One finger must release a sprung chip lid by pulling forward, and the lid must catch by itself when it is pressed shut; this catch, 300 a year, does both. It turns on a 3 mm pin in a lid slot 10.4 mm wide. From the pin, y rearward, the slot's rear wall is at y 10, the lid's top 5 mm up and its underside 13 mm down, and a 5 mm spring from the rear wall pushes forward with 13 N at 8.5 mm below the pin, ending at y 6. The fixed keeper is 2 mm thick, its underside 18 mm below the pin and its rear edge at y 1, give or take 0.2 mm in its screw holes, and the lid, hinged at y 152 and 4 mm below the pin, pulls up on it with 33 N at most; there is room to 31 mm above the pin, and the parts are wiped with water and isopropanol.

The hook rubs on its keeper at every closing and is wiped with water, so I choose stainless steel. Grade 303 mills well. The profile is cut from the side, 10 mm wide, then tumbled and passivated.

The hook reaches 2 mm under the keeper with 0.25 mm of clearance. Its shank is 3.5 mm thick. With 33 N at the hook's tip, 6.25 mm from the shank's middle, bending gives 33 x 6.25 x 6 / (10 x 3.5²) = 10 MPa and the pull 1 MPa more, so it hardly flexes.

Below the hook a slope runs back by 4 mm, to y 3. Its low end comes down behind the keeper's edge, so that the closing lid pushes the hook aside. At the height of the keeper's top, the lid's swing still holds the low end 0.9 mm further forward than when shut, and the keeper can sit 0.2 mm further back. A slope of 3 mm would come down only 0.08 mm behind the edge, and the hook might then land on the keeper and not catch; 4 mm leaves 0.9 mm at worst.

A tab 5 mm thick rises 17 mm above the lid for the finger. Behind it a heel lies 4 mm over the lid's top and stops the spring's turn. Pulled forward, the body meets the slot's rear wall after 12°; the hook is free after about half of that.

A shallow round seat keeps the spring in place.

CAD program (CadQuery, mm):

```python
"""Latch."""

import cadquery as cq

LID_Z = 234
LID_H = 18
LATCH_Z = 247
LATCH_W = 10
LATCH_BACK = 7
LATCH_SLOT = 10
HOOK_Z = -18
HOOK_PLAY = 0.25
SPRING_Z = -8.5
LID_ABOVE = LID_Z + LID_H - LATCH_Z

side = [(-5, 22), (-5, -6), (3.5, -13), (3.5, HOOK_Z - HOOK_PLAY), (-1, HOOK_Z - HOOK_PLAY), (-1, HOOK_Z - 1), (3, HOOK_Z - 6.5), (LATCH_BACK, HOOK_Z - 6.5),
        (LATCH_BACK, LID_ABOVE), (LATCH_SLOT + 4, LID_ABOVE), (LATCH_SLOT + 4, LID_ABOVE + 3), (0, LID_ABOVE + 3), (0, 22)]  # tab, hook, and a heel that lands on the lid

latch = (
    cq.Workplane("YZ", origin=(-LATCH_W / 2, 0, 0))
    .polyline(side)
    .close()
    .extrude(LATCH_W)
    .edges("|X")
    .filter(lambda e: round(e.Center().y, 3) in (-5, 0, 3.5, LATCH_BACK))
    .fillet(2.2)
)
latch = latch.cut(cq.Workplane("YZ", origin=(-LATCH_W / 2, 0, 0)).circle(3.05 / 2).extrude(LATCH_W))
latch = latch.cut(cq.Workplane("XZ", origin=(0, LATCH_BACK, SPRING_Z)).circle(6 / 2).extrude(1))  # seat of the spring

result = latch
```
